Half of a dryer's round lid stays shut and carries a loader and the exhaust. A hinged half completes the circle.

Origin: barrel axis, lid's top face. Seen from above, x points right from the split, y up along it.
- Barrel's top ring: 584 mm diameter, 3.4 mm thick, upper face 4.2 mm down. Three M6 bolting points on it, at radius 284 mm, 0° and ±82° from x, support the lid's underside.
- Loader: 120 mm square outlet centred at (125, -65); four M5 on a 140 mm square.
- Exhaust: 98.6 mm bore centred at (115, 135); four M5 on a 130 mm circle, at 45° to the axes.
- Three hinges at y = 0 and ±200; M4 screws at x = 15, 20 mm to either side of each.
- A separate stiffener helps to carry the loader.
- All screws go in from above.
- Moist air, up to 140 °C.
- 800 a year.

The lid must cover the barrel's rim and offer threads for two ports and three hinges. A skirted disc, 594 mm across, is spun from 1.52 mm 304 stainless and split by a 1.5 mm cut. One spinning thus gives both halves, and their rims match. Stainless resists the moist air at the cut edges of the ports; the lid is painted.

The skirt is 12 mm deep. It passes the barrel's ring with 3.5 mm of play and ends 4.4 mm below it, so the ring's edge is covered. It also stiffens the rim.

The loader's port is 120 mm square and the exhaust's hole 98.6 mm, each as wide as what stands on it but for the port's 8 mm corner radii.

All screws go in from above, so the lid takes clinch nuts: eight 6.4 mm holes for M5 and six 5.4 mm holes for M4. The three bolts to the barrel pass through 6.6 mm holes.

The part in CadQuery (millimetres):

```python
"""Fixed lid."""

import math
import cadquery as cq

G16 = 1.52
CLEAR = {3: 3.4, 4: 4.5, 5: 5.5, 6: 6.6, 8: 9, 12: 12.5, 16: 16.4, 20: 20.4}  # clearance holes
CLINCH_HOLE = {3: 4.2, 4: 5.4, 5: 6.4}
LID_R, LID_SKIRT, LID_GAP = 297, 12, 1.5
LID_BOLT_R, LID_BOLT_AT = 284, (8, 90, 172)
LID_HINGE_Y = (-200, 0, 200)
LID_HINGE_SCREWS = (30, 40)
LOADER_AT, LOADER_PORT, LOADER_PORT_CORNER = (125, -65), 120, 8
LOADER_SCREWS = 140
EXHAUST_AT = (115, 135)
EXHAUST_D = 101.6
EXHAUST_WALL = 1.5
EXHAUST_SCREW_R = 65


def polar(r, angle):
    return r * math.cos(math.radians(angle)), r * math.sin(math.radians(angle))


def circle_of(r, count, start=0, at=(0, 0)):
    """Places evenly spaced on a circle."""
    return [(at[0] + x, at[1] + y) for x, y in (polar(r, start + 360 * k / count) for k in range(count))]


def corners(w, h, at=(0, 0)):
    return [(at[0] + i * w / 2, at[1] + j * h / 2) for i, j in ((-1, -1), (1, -1), (1, 1), (-1, 1))]


LID_BOLTS = [polar(LID_BOLT_R, a - 90) for a in LID_BOLT_AT]
LID_HINGE_HOLES = [p for y in LID_HINGE_Y for p in corners(*LID_HINGE_SCREWS, (0, y))]
LOADER_HOLES = corners(LOADER_SCREWS, LOADER_SCREWS, LOADER_AT)
EXHAUST_HOLES = circle_of(EXHAUST_SCREW_R, 4, 45, EXHAUST_AT)
BEND_R = 3 * G16  # outside radius of the bend

# A skirted disc whose top is z = 0
disc = (
    cq.Workplane("XZ")
    .moveTo(0, 0)
    .lineTo(LID_R - BEND_R, 0)
    .tangentArcPoint((LID_R, -BEND_R), relative=False)
    .lineTo(LID_R, -LID_SKIRT)
    .lineTo(LID_R - G16, -LID_SKIRT)
    .lineTo(LID_R - G16, -BEND_R)
    .tangentArcPoint((LID_R - BEND_R, -G16), relative=False)
    .lineTo(0, -G16)
    .close()
    .revolve(360, (0, 0, 0), (0, 1, 0))
)

# Half of the disc
half = cq.Workplane("XY", origin=(LID_GAP / 2, -2 * LID_R, -LID_SKIRT)).box(
    2 * LID_R, 4 * LID_R, LID_SKIRT, centered=False
)

loader_port = (
    cq.Workplane("XY", origin=(*LOADER_AT, -G16))
    .rect(LOADER_PORT, LOADER_PORT)
    .extrude(G16)
    .edges("|Z")
    .fillet(LOADER_PORT_CORNER)
)

result = (
    disc.intersect(half)
    .cut(loader_port)
    .faces(">Z")
    .workplane(origin=(0, 0, 0))
    .pushPoints([p for p in LID_HINGE_HOLES if p[0] > 0])
    .hole(CLINCH_HOLE[4])
    .pushPoints([EXHAUST_AT])
    .hole(EXHAUST_D - 2 * EXHAUST_WALL)
    .pushPoints(LOADER_HOLES + EXHAUST_HOLES)
    .hole(CLINCH_HOLE[5])
    .pushPoints(LID_BOLTS)
    .hole(CLEAR[6])
)
```
